Behind the valves in a wafer robot's head is an opening through which they are reached for service. This part covers it.

- Axes: origin on the column's axis, x to the rear, heights from the head's underside.
- The head's floor (0 to 10 mm) and deck (54 to 66 mm) have the same edge here: an arc of 64.5 mm radius about (32, 0), running by tangents into arcs of that radius about (0, ±74).
- A front cover, 1.5 mm thick and 66 mm high, ends on these tangents, 17.25 mm from the shoulder arcs. The two should read as one surface.
- Valves and a pressure switch reach back to x = 85 mm on the centre line.
- It comes off to the rear, with everything else in place.
- Surroundings: ISO class 5 air, alcohol wipes.
- Quantity: 300 a year.

To continue the front cover's surface, this band takes the same 1.5 mm thickness and 66 mm height. It is laser-cut from 5052-H32 as a strip about 180 mm long and rolled to one arc of 66 mm outside radius over 47°, with a straight flank of 63 mm on each side.

The shape opens toward the head, so it pulls straight off to the rear and needs no springing. Its inside passes x = 96.5 mm on the centre line, 11.5 mm behind the pressure switch.

Four M3 button screws are enough. They sit at the outer ends of the flanks, two in the floor's edge and two in the deck's, about 5 mm from the seam. The flanks face mostly rearward, so these screws also draw the arc between them against the plates, and the middle needs none. The ends stop 0.5 mm short of the front cover, so that either comes off without rubbing the other.

The model, in build123d:

```python
"""Rear band."""

import math
from functools import cache
from build123d import *

CLEARANCE = {2: 2.4, 3: 3.4, 4: 4.5, 5: 5.5, 8: 9}
SKIN = 1.5
SEAM = 0.5
SHOULDER_Y, HEAD_R, HEAD_TAIL = 74, 66, 32
HEAD_NOSE = 12  # the front cover's bulge, which is cut away from this band
HEAD_Z = 692
HEAD_TOP = 758
BAND_SEAM, BAND_SCREW_OFFSET, BAND_SCREW_Z = 17.5, 5, (698, 751.5)
UP = (0, 0, 1)
IN_FACE = (Align.CENTER, Align.CENTER, Align.MAX)
CUT = Mode.SUBTRACT


def polar(r, angle, at=(0, 0)):
    return at[0] + r * math.cos(math.radians(angle)), at[1] + r * math.sin(math.radians(angle))


def facing(at, way):
    """A place on a face, with z pointing out of it."""
    return Plane(at, z_dir=way).location


def drill(places, d, depth):
    """Holes into the face at each place; a tapped one has its thread's size."""
    with Locations(*places):
        Cylinder(d / 2, depth, align=IN_FACE, mode=CUT)


def prism(sketch, z0, z1, mode=Mode.ADD):
    extrude(Pos(0, 0, z0) * sketch, z1 - z0, dir=UP, mode=mode)


def wraps(wheels):
    """For a taut line run anticlockwise round wheels (x, y, r): each wheel's angle of arrival and its wrap."""
    pairs = zip(wheels, wheels[1:] + wheels[:1])
    leave = [math.degrees(math.atan2(b[1] - a[1], b[0] - a[0]) - math.acos((a[2] - b[2]) / math.dist(a[:2], b[:2]))) for a, b in pairs]
    return [(leave[k - 1], (leave[k] - leave[k - 1]) % 360) for k in range(len(wheels))]


def arcs(wheels):
    return [[polar(r, start + wrap * f, (x, y)) for f in (0, 0.5, 1)] for (x, y, r), (start, wrap) in zip(wheels, wraps(wheels))]


def loop(wheels, grow=0):
    """The outline drawn taut round the wheels."""
    bends = arcs([(x, y, r + grow) for x, y, r in wheels])
    with BuildSketch() as s:
        with BuildLine():
            for k, bend in enumerate(bends):
                Line(bends[k - 1][2], bend[0])
                ThreePointArc(*bend)
        make_face()
    return s.sketch


SIDES = (-1, 1)
HEAD_LOBES = [(0, -SHOULDER_Y, HEAD_R), (HEAD_TAIL, 0, HEAD_R), (0, SHOULDER_Y, HEAD_R), (-HEAD_NOSE, 0, HEAD_R)]
HEAD_FLANK = math.degrees(math.atan2(HEAD_TAIL, SHOULDER_Y))


def on_sides(points, side, x, z0=0):
    """Places on the face at side * x that looks outward, from points (y, z)."""
    return [facing((side * x, y, z - z0), (side, 0, 0)) for y, z in points]


def on_flank(side, along, z=0, inset=0):
    """A place on the head's slanted flank, measured from where it leaves the shoulder's lobe."""
    normal = side * HEAD_FLANK
    at = polar(along, normal - 90 * side, polar(HEAD_R - inset, normal, (0, side * SHOULDER_Y)))
    return facing((*at, z), (*polar(1, normal), 0))


def band_screws(rear, inset=0):
    along = BAND_SEAM + (BAND_SCREW_OFFSET if rear else -BAND_SCREW_OFFSET)
    flanks = [on_flank(s, along, z, inset) for s in SIDES for z in BAND_SCREW_Z]
    return flanks if rear else flanks + on_sides([(0, z) for z in BAND_SCREW_Z], -1, HEAD_NOSE + HEAD_R - inset)


def lowered(places, z):
    return [Pos(0, 0, -z) * at for at in places]


def band(rear):
    h = HEAD_TOP - HEAD_Z
    along = BAND_SEAM + (SEAM if rear else -SEAM) / 2
    edge = lambda s, inset: tuple(on_flank(s, along, inset=inset).position)[:2]
    with BuildSketch() as tail:
        Polygon(edge(-1, 10), edge(-1, -60), edge(1, -60), edge(1, 10), align=None)
    with BuildPart() as p:
        prism(loop(HEAD_LOBES), 0, h)
        prism(loop(HEAD_LOBES, -SKIN), 0, h, CUT)
        prism(tail.sketch, 0, h, Mode.INTERSECT if rear else CUT)
        drill(lowered(band_screws(rear), HEAD_Z), CLEARANCE[3], 2 * SKIN)
    return p.part


@cache
def make_rear_band():
    return band(True)


result = make_rear_band()
```
